The turret of a bomb disposal robot is turned by a worm, driven by a servo gearmotor behind its housing. This part holds the servo in line with the worm and closes the worm's bore. Forty are needed a year.

Positions are from the worm's axis and the housing's rear face:
- Housing: register bore 34 mm, 2.2 mm deep; two M4 threads, 23 mm to either side and 6 mm below the axis; underside 19 mm below the axis.
- Worm: its thrust, 2.5 kN at peak, arrives through a shim ring 22 to 32 mm across, 2 mm inside the face.
- Servo: 32 mm body, 16 mm pilot 2 mm long, four M3 threads 7 mm deep on a 26 mm circle. Its face stands 6 mm outside the housing.
- A sloping hood leaves 36 mm sideways at the axis, and 21 mm at 18 mm above it.

Worm and servo must share an axis, so both are centred on one piece, milled from 6061 plate on both faces.

A 33.95 mm pilot, 2 mm high, enters the register and ends where the shim lies, so it also takes the worm's thrust. The plate is 6 mm thick, which puts the servo's face where its shaft needs it. A 16.1 mm hole takes the servo's pilot.

The servo covers its own threads from behind, so its four M3 screws go in from the worm's side before the plate is fitted. Their heads sink 3.5 mm, clear of the shim.

The outline is 58 mm wide at the two M4 screws and narrows to 28 mm at the top, under the slope of the hood. The screws sit 6 mm off the axis, so the thrust also pries on the edge 12 mm beyond them: 2.5 × 18 / 12 = 3.75 kN, or 1.9 kN a screw. That is about 214 MPa in an M4.

The part in build123d (millimetres):

```python
"""Turret motor plate. The origin lies on the worm's axis in the housing's rear face; +Y points down, and +Z back to the servo."""

import math
from build123d import *

SERVO_PCD = 26
SERVO_PILOT = 16
MOUNT_PILOT = 34
MOUNT_FLOOR = 6
TURRET_PLATE_SCREWS = [(s * 23, 6) for s in (1, -1)]
CLEARANCE = {3: 3.4, 4: 4.5, 5: 5.5, 6: 6.6, 8: 9}
COUNTERBORE = {3: 6.2, 4: 7.8, 5: 9.5, 6: 11}
CUT = Mode.SUBTRACT


def at_z(z):
    return Plane.XY.offset(z)


def polar(r, angle):
    return r * math.cos(math.radians(angle)), r * math.sin(math.radians(angle))


def ring(count, pcd, start=0):
    """Spots on a bolt circle."""
    return [polar(pcd / 2, start + 360 * k / count) for k in range(count)]


def both_sides(half):
    """An outline from its right half."""
    return [*half, *((-p[0], *p[1:]) for p in reversed(half))]


def outline(points, mode=Mode.ADD):
    """Adds a polygon to the open sketch; a third number rounds that corner."""
    with BuildSketch() as shape:
        Polygon(*[p[:2] for p in points], align=None)
        for x, y, *radius in points:
            if radius:
                fillet(shape.vertices().sort_by_distance((x, y, 0))[0], *radius)
    add(shape.sketch, mode=mode)


def holes(plane, spots, d, depth, mode=CUT):
    """Round holes from a plane; the depth has the sign of the axis that they run along."""
    with BuildSketch(plane) as circles:
        with Locations(*spots):
            Circle(d / 2)
    extrude(circles.sketch, amount=-depth if plane.z_dir == Plane.XZ.z_dir else depth, mode=mode)


def hole(plane, d, depth, spot=(0, 0)):
    holes(plane, [spot], d, depth)


def bosses(plane, spots, d, height):
    holes(plane, spots, d, height, Mode.ADD)


def counterbored(plane, spots, size, depth, sink):
    holes(plane, spots, CLEARANCE[size], depth)
    holes(plane, spots, COUNTERBORE[size], math.copysign(sink, depth))


def servo_face(z):
    """The floor of a motor mount, whose pilot ends at z: holes for the servo's pilot and its four screws."""
    hole(at_z(z), SERVO_PILOT + 0.1, 8)
    counterbored(at_z(z), ring(4, SERVO_PCD, 45), 3, 8, 3.5)


def mount_pilot():
    bosses(at_z(0), [(0, 0)], MOUNT_PILOT - 0.05, -2)


with BuildPart() as plate:
    with BuildSketch():
        outline(both_sides([(14, -18, 6), (29, 0, 6), (29, 18, 4)]))
    extrude(amount=MOUNT_FLOOR)
    mount_pilot()
    servo_face(-2)
    holes(at_z(0), TURRET_PLATE_SCREWS, CLEARANCE[4], MOUNT_FLOOR)

result = plate.part
```
